An underwater drone with a flooding wing needs lift high in each wing root, so that it floats and stays upright. Design the piece that gives it; the same piece, turned over, should serve the left side. Right side, x outboard, y aft, z up:

- Ribs stand at x = 73.5, with 10 mm flanges pointing outboard, and at x = 252.
- The front spar's rear face runs from about y = -367 at the inner rib to -318 at the outer. Its upper flange reaches 11.5 mm behind that face.
- Two screw heads, 5.7 across and 1.65 high, stand on that face at x = 87 and 122, z = 42 and 35.
- The upper skin's outside falls along the spar from z = 56 to about 43 at x = 150, and then to 41 at the outer rib.
- A shelf lies below, its top at z = 4, with four screw bosses that rise to z = 10. It hangs on three posts at (105, -261), (183, -322) and (222, -285), with bosses 11 across at the skin.
- Behind this space, on the right, a mast's socket is bonded under the skin at (175, -220), with a flange 56 across.

At least 0.3 litre each. Proof depth is 15 m. 80 a year.

At 15 m the water presses with 0.15 MPa. Rigid closed-cell PVC foam crushes at about 2.5 MPa, so it needs no shell, only a sealing coat. A block can be milled without tooling, which suits 80 a year.

I choose a flat slab, 26 mm thick, cut to the tapering space between the ribs. It gives about 0.36 litre. Both faces are plane and every edge is square to them, so the slab can be turned over for the other wing. It is set leaning 2.4° to follow the falling skin, and lies below the spar's flange.

The front edge is glued to the spar. Its inner part stands back 3 mm, which clears the 1.65 mm screw heads, and then ramps out to the glue face. Three 16 mm holes let the posts and their 11 mm bosses through.

The model, in CadQuery:

```python
"""Root float, drawn flat: x runs outboard along the front spar from x = 73.5 of the craft, y aft from the middle of the spar's web, z up from the slab's underside."""

import math
import cadquery as cq

HALF_SPAN = 750
ROOT_LE, TIP_LE, ROOT_TE, TIP_TE = -486, -233, 4, 14
BOND = 0.15
TOP_SCREWS = {"carrier": [(105, -261), (183, -322), (222, -285)]}
SPAR_SHARE = 0.2
FRONT_WEB = 1.5
LAP = 10
ROOT_RIB = 73.5
WELL_RIB = 252
ROOT_FLOAT, ROOT_FLOAT_TILT, POST_HOLE = (26, 43.4, -249), 2.4, 16  # over the bay: thickness, top at the root rib, rear edge
BAY_AT = (166.5, -232)


def leading(x):
    return ROOT_LE + (TIP_LE - ROOT_LE) * abs(x) / HALF_SPAN


def trailing(x):
    return ROOT_TE + (TIP_TE - ROOT_TE) * abs(x) / HALF_SPAN


def along(x, share):
    """The y that lies at that share of the chord."""
    return leading(x) + share * (trailing(x) - leading(x))


SPAR_SWEEP = math.atan2(along(HALF_SPAN, SPAR_SHARE) - along(0, SPAR_SHARE), HALF_SPAN)


def spar_plane(x=0, s=1):
    """On the middle of the front spar: x runs outward along it, y up."""
    way = cq.Vector(s * math.cos(SPAR_SWEEP), math.sin(SPAR_SWEEP), 0)
    return cq.Plane(origin=(s * x, along(x, SPAR_SHARE), 0), xDir=way, normal=way.cross(cq.Vector(0, 0, 1)))


def spar_run(x):
    """From the centre line, along the front spar."""
    return x / math.cos(SPAR_SWEEP)


def root_float_plane():
    """The middle of the right slab, which leans about the spar's normal as the skin falls outward."""
    (thick, top, _), spar = ROOT_FLOAT, spar_plane(ROOT_RIB)
    middle = spar.origin + cq.Vector(0, 0, top - thick / 2)
    return cq.Plane(origin=middle, xDir=spar.xDir, normal=(0, 0, 1)).rotated((0, ROOT_FLOAT_TILT, 0))


thick, _, rear = ROOT_FLOAT
plane, glue = root_float_plane(), FRONT_WEB / 2 + BOND


def flat(x, y):
    local = plane.toLocalCoords(cq.Vector(x, y, plane.origin.z))
    return round(local.x, 1), round(local.y, 1)


inner, outer = ROOT_RIB + LAP + 3, WELL_RIB - 4
start = flat(inner, along(inner, SPAR_SHARE))[0] + 2
end = flat(outer, along(outer, SPAR_SHARE))[0]
relief = spar_run(BAY_AT[0] - ROOT_RIB)

foam = (
    cq.Workplane("XY")
    .polyline([
        (start, glue + 3),
        (relief, glue + 3),
        (relief + 20, glue),
        (end, glue),
        flat(outer, rear),
        flat(inner, rear),
    ])
    .close()
    .extrude(thick)
    .faces(">Z")
    .workplane(origin=(0, 0, 0))
    .pushPoints([flat(x, y) for x, y in TOP_SCREWS["carrier"]])
    .hole(POST_HOLE)
)

result = foam
```
